- Front body of a hydraulic motor: carries a bearing, one port and the mounting. 600 a year.
- Datum: mounting face, depths inward; port at 90°.
- Machine: six 5/8 bolts, 298.4 circle, from 0°; reaction 4,400 N m.
- Seal plate on the datum: spigot 159.96, 3.8 deep; six 3/8-16 screws, 177.8 circle, from 0°.
- Bearing 160 × 30, starting at depth 4. A 106.75 shaft spline must pass.
- Valve plate at depth 76.2, 254 across: six 14 mm oil holes at radius 92.5, from 39°. Six feed slots, 6.5 wide at radius 80.25, take the same oil. Pressure holes at radii 62.25 and 70.25 need separate sealed rings. A vent groove at radius 107.95 collects seepage round the clamp bolts and needs a way to the drain.
- Clamp bolts 5/8-11 at radius 107.95: six heads seated at depth 22, from 15°; six threads from 45°, entered 47.
- Dowels 15.88 at 0° and 180°, same radius, entering 19.
- Hose flange SAE J518 code 61, 1-1/2 inch, at depth 38.1. Drain J1926, 3/4-16, 2 bar.
- 207 bar, reversing; outdoors.

One port has to feed six holes spread round a ring, so the body needs an internal ring gallery. I cast it in ductile iron with a sand core; the sides get 1° of draft and the machined faces 3 mm of stock.

The gallery runs from radius 79 to 94.5 and is 24 mm deep. Its floor is rounded at 6.5 mm and the port's throat blends in at 4 mm, since reversing pressure works this corner. Inside it, a pedestal with three O-ring grooves makes the two sealed rings. It is ground 0.05 mm below the rim, so the clamp bolts don't press it on the valve plate.

Each ear takes 4,400 / 0.1492 / 6, about 4.9 kN, and is 27 mm thick under its bolt. The port face stands 147.5 mm from the axis. The 30 mm deep flange holes then stop 0.7 mm above the nearest bolt-head recess; both sides of that web are dry.

The hose flange's clamp halves reach about 41 mm each way from the port's centre, so with the port at its given depth of 38.1 they stand 3 mm past the mounting face and hit any machine plate that rises above the port face there. I ask the machine's designer to notch such a plate: 100 mm wide, down to 145 mm from the axis, and at least 6 mm deep from the mounting face.

CAD program (CadQuery, mm):

```python
"""Front housing."""

import cadquery as cq
from math import cos, hypot, radians, sin, tan

HOUSING_D, HOUSING_L = 254, 76.2
SHAFT_HOLE_D = 108
BOLT_R = 107.95
BOLT_D = 15.875
BOLT_HOLE_D, BOLT_SINK_D, BOLT_SINK = 16.7, 25, 22  # each head, greased, seals the drain's 2 bar on a finish-milled seat at 500 MPa
BOLT_HEAD_ANGLE, BOLT_TAP_ANGLE, BOLT_TAP_DEPTH = 15, 45, 56
DOWEL_SLIP_D = 15.92
DOWEL_DEPTH = 23
CORD, GROOVE_W, GROOVE_DEPTH = 2.5, 3.4, 1.9  # O-rings and their face grooves
MAIN_RING, PEDESTAL_RINGS = 242, (114, 130, 146)  # O-ring bores
STOCK, DRAFT = 3, 1  # the cast sides lean for the sand
FRONT_D = 256.8
EAR_CIRCLE_R, EAR_R, EAR_T, EAR_SPLAY, EAR_FILLET = 149.2, 22.2, 30, 12, 14
EAR_HOLE_D, EAR_SPOT_D, EAR_SPOT = 17, 40, 1  # for 5/8 mounting bolts
EAR_BACK_SPOT = 2
PORT_Z = HOUSING_L / 2
PAD_Y = 147.5
PAD_W, PAD_L, PAD_NOSE_W, PAD_SIDE_L, PAD_R, WEB_W = 94, 70, 47, 52, 9.5, 128
PORT_D, PORT_DEPTH, PORT_NECK_D = 38.1, 27, 28  # SAE J518 code 61, 1-1/2 inch
FLANGE_X = 69.85
FLANGE_Z = 35.7
FLANGE_TAP_D = 12.7
FLANGE_DEPTH = 30
DRAIN_ANGLE = 26
DRAIN_SPOT_D, DRAIN_SPOT = 32, 2.5
DRAIN_FACE_R = HOUSING_D / 2 - DRAIN_SPOT
DRAIN_D = 19.05
DRAIN_DEPTH = 20
DRAIN_HOLE_D = 6
DRAIN_SEAT_D, DRAIN_SEAT_L, DRAIN_SEAT_ANGLE = 20.6, 2.5, 15  # SAE J1926's cone for the fitting's O-ring
GALLERY_R, PEDESTAL_R, GALLERY_Z, NOTCH_D, NOTCH_DEPTH = 94.5, 79, 52, 16, 16
THROAT_W, THROAT_H, THROAT_Y, THROAT_Z, THROAT_L = 30, 20, 98, 27, 41
GALLERY_FILLET, THROAT_FILLET, THROAT_BLEND = 6.5, 9, 4  # the gallery's floor carries the pedestal: it is round, and the throat blends into it
PEDESTAL_DROP = 0.05  # ground below the rim, so that the clamp bolts don't press it against the valve plate
BEARING_D = 160
BEARING_W = 30
BEARING_Z = 4
BEARING_PLAY, SEAT_EDGE = 0.2, 0.3  # on each side of the outer ring, so that the shaft's two bearings don't load each other; the seat's lead-in
SEAT_Z = BEARING_Z + BEARING_W + BEARING_PLAY
RELIEF_D, RELIEF_Z = 146, 42
SCREW_R = 88.9
SCREW_D = 9.525
SCREW_TAP_DEPTH = 24
POCKETS = 6
STATOR_VANE_ANGLE = 30
OIL_HOLE_AT = (92.5, 9)


def polar(r, angle):
    return r * cos(radians(angle)), r * sin(radians(angle))


def groove(r, z, width=GROOVE_W, depth=GROOVE_DEPTH):
    """A groove of that mean radius, in a face at z."""
    return cq.Workplane(origin=(0, 0, z)).circle(r + width / 2).circle(r - width / 2).extrude(-depth)


def pad(start, flare):
    """The cast port pad from z = start to its inner end; it flares into the ears' web."""
    side = PAD_W / 2 - tan(radians(DRAFT)) * (PORT_Z + PAD_SIDE_L / 2 - start)
    corner, nose = (side, PORT_Z + PAD_SIDE_L / 2 - start), (PAD_NOSE_W / 2, PORT_Z + PAD_L / 2 - start)
    half = [(PAD_W / 2 + 2 * flare, -1), (PAD_W / 2 + 2 * flare, 0), (PAD_W / 2, 0), corner, nose]
    plan = (
        cq.Sketch()
        .polygon([*half, *[(-x, z) for x, z in reversed(half)], half[0]])
        .vertices()
        .filter(lambda v: abs(v.Y - corner[1]) < 0.01)
        .fillet(PAD_R)
        .reset()
        .vertices()
        .filter(lambda v: abs(abs(v.X) - PAD_W / 2) < 0.01)
        .fillet(flare)
        .reset()
    )
    origin = (0, PAD_Y + STOCK, start)
    block = cq.Workplane("XZ", origin=origin).placeSketch(plan).extrude(PAD_Y - BOLT_R)
    lean = cq.Plane(origin=origin, xDir=(1, 0, 0), normal=(0, cos(radians(DRAFT)), sin(radians(DRAFT))))
    return block.cut(cq.Workplane(lean).rect(2 * WEB_W, 2 * WEB_W).extrude(10))


def front_casting():
    """Parted at the mounting face."""
    x, y = polar(EAR_R, 90 - EAR_SPLAY)
    dx, dy = polar(EAR_T * 1.5, 180 - EAR_SPLAY)
    tip = (EAR_CIRCLE_R + x, y)
    root = (tip[0] + dx, tip[1] + dy)
    ear = (
        cq.Workplane()
        .moveTo(root[0], -root[1])
        .lineTo(tip[0], -tip[1])
        .threePointArc((EAR_CIRCLE_R + EAR_R, 0), tip)
        .lineTo(*root)
        .close()
        .val()
    )
    flange = cq.Sketch().circle(FRONT_D / 2)
    for i in range(6):
        flange = flange.face(ear, angle=60 * i)
    web = [(WEB_W / 2, BOLT_R), (WEB_W / 2, PAD_Y + 1), (PAD_W / 2 + 8, PAD_Y + STOCK + 0.5),
           (-PAD_W / 2 - 8, PAD_Y + STOCK + 0.5), (-WEB_W / 2, PAD_Y + 1), (-WEB_W / 2, BOLT_R)]
    flange = (
        flange.clean()
        .vertices()
        .filter(lambda v: abs(hypot(v.X, v.Y) - FRONT_D / 2) < 0.01 and abs(v.Y) > 1)
        .fillet(EAR_FILLET)
        .reset()
        .polygon([*web, web[0]])
        .clean()
    )
    body = cq.Workplane(origin=(0, 0, -STOCK)).circle(FRONT_D / 2).extrude(HOUSING_L + 2 * STOCK, taper=DRAFT)
    return (
        cq.Workplane(origin=(0, 0, -STOCK))
        .placeSketch(flange)
        .extrude(STOCK + EAR_T, taper=DRAFT)
        .union(body)
        .union(pad(EAR_T, flare=5))
    )


def gallery():
    """The cored ring that spreads the oil, and its throat under the port"""
    top = HOUSING_L + STOCK
    profile = (
        cq.Sketch()
        .polygon([(PEDESTAL_R + 1, GALLERY_Z), (GALLERY_R - 1, GALLERY_Z), (GALLERY_R, top),
                  (PEDESTAL_R, top), (PEDESTAL_R + 1, GALLERY_Z)])
        .vertices("<Y")
        .fillet(GALLERY_FILLET)
        .reset()
    )
    ring = cq.Workplane("XZ").placeSketch(profile).revolve(360, (0, 0), (0, 1))
    throat = (
        cq.Workplane(origin=(0, THROAT_Y, THROAT_Z))
        .box(THROAT_W, THROAT_H, THROAT_L, centered=(True, True, False))
        .edges()
        .fillet(THROAT_FILLET)
    )

    def in_joint(edge):
        """Whether the edge runs where the throat meets the ring."""
        middle = cq.Vertex.makeVertex(*edge.positionAt(0.5).toTuple())
        return all(part.val().distance(middle) < 0.01 for part in (ring, throat))

    return ring.union(throat).edges().filter(in_joint).fillet(THROAT_BLEND)


PORT_FACE = cq.Plane(origin=(0, PAD_Y, PORT_Z), xDir=(1, 0, 0), normal=(0, 1, 0))
DRAIN_FACE = cq.Plane(origin=(*polar(DRAIN_FACE_R, DRAIN_ANGLE), PORT_Z), xDir=(0, 0, 1), normal=(*polar(1, DRAIN_ANGLE), 0))
OUTER_FACE, INNER_FACE = 0, HOUSING_L


def holes(z, r, count, angle, d, depth):
    """A circle of holes in a face that is square to the axis."""
    return (
        cq.Workplane(origin=(0, 0, z))
        .polarArray(r, angle, 360, count)
        .circle(d / 2)
        .extrude(depth if z == OUTER_FACE else -depth)
    )


def machined_housing(casting):
    """The casting with all its machining but that of the ears."""
    bore = (
        cq.Workplane("XZ")
        .polyline([(0, 0), (BEARING_D / 2 + SEAT_EDGE, 0), (BEARING_D / 2, SEAT_EDGE),
                   (BEARING_D / 2, SEAT_Z), (RELIEF_D / 2, SEAT_Z), (RELIEF_D / 2, RELIEF_Z),
                   (SHAFT_HOLE_D / 2, RELIEF_Z), (SHAFT_HOLE_D / 2, HOUSING_L), (0, HOUSING_L)])
        .close()
        .revolve(360, (0, 0), (0, 1))
    )
    housing = (
        casting
        .intersect(cq.Workplane().box(400, 400, HOUSING_L, centered=(True, True, False)))
        .cut(gallery())
        .cut(bore)
        .cut(cq.Workplane(origin=(0, 0, INNER_FACE)).circle((PEDESTAL_R + GALLERY_R) / 2).extrude(-PEDESTAL_DROP))
    )
    for ring in (MAIN_RING, *PEDESTAL_RINGS):
        housing = housing.cut(groove((ring + CORD) / 2, HOUSING_L))
    for circle in ((OUTER_FACE, BOLT_R, 6, BOLT_HEAD_ANGLE, BOLT_HOLE_D, HOUSING_L),
                   (OUTER_FACE, BOLT_R, 6, BOLT_HEAD_ANGLE, BOLT_SINK_D, BOLT_SINK),
                   (OUTER_FACE, SCREW_R, 6, 0, SCREW_D, SCREW_TAP_DEPTH),
                   (INNER_FACE, BOLT_R, 6, BOLT_TAP_ANGLE, BOLT_D, BOLT_TAP_DEPTH),
                   (INNER_FACE, BOLT_R, 1, DRAIN_ANGLE, DRAIN_HOLE_D, HOUSING_L - PORT_Z),
                   (INNER_FACE, BOLT_R, 2, 0, DOWEL_SLIP_D, DOWEL_DEPTH),
                   (INNER_FACE, OIL_HOLE_AT[0], POCKETS, STATOR_VANE_ANGLE + OIL_HOLE_AT[1], NOTCH_D, NOTCH_DEPTH)):
        housing = housing.cut(holes(*circle))
    housing = (
        housing
        .cut(cq.Workplane(PORT_FACE).rect(WEB_W, 2 * HOUSING_L).extrude(2 * STOCK))
        .copyWorkplane(cq.Workplane(PORT_FACE))
        .pushPoints([(0, 0)])
        .cboreHole(PORT_NECK_D, PORT_D, PORT_DEPTH, PAD_Y - THROAT_Y)
        .rarray(FLANGE_X, FLANGE_Z, 2, 2)
        .hole(FLANGE_TAP_D, FLANGE_DEPTH)
    )
    seat = cq.Solid.makeCone(
        DRAIN_SEAT_D / 2, DRAIN_SEAT_D / 2 - DRAIN_SEAT_L * tan(radians(DRAIN_SEAT_ANGLE)), DRAIN_SEAT_L,
        DRAIN_FACE.origin, DRAIN_FACE.zDir * -1,
    )
    return (
        housing
        .cut(cq.Workplane(DRAIN_FACE).circle(DRAIN_SPOT_D / 2).extrude(2 * STOCK))
        .copyWorkplane(cq.Workplane(DRAIN_FACE))
        .pushPoints([(0, 0)])
        .cboreHole(DRAIN_HOLE_D, DRAIN_D, DRAIN_DEPTH, DRAIN_FACE_R - RELIEF_D / 2 + 2)
        .cut(cq.Workplane(obj=seat))
    )


result = (
    machined_housing(front_casting())
    .cut(holes(OUTER_FACE, EAR_CIRCLE_R, 6, 0, EAR_HOLE_D, HOUSING_L))
    .cut(holes(OUTER_FACE, EAR_CIRCLE_R, 6, 0, EAR_SPOT_D, EAR_SPOT))
    .cut(holes(EAR_T + EAR_BACK_SPOT, EAR_CIRCLE_R, 6, 0, EAR_SPOT_D, 2 * EAR_BACK_SPOT))
)
```
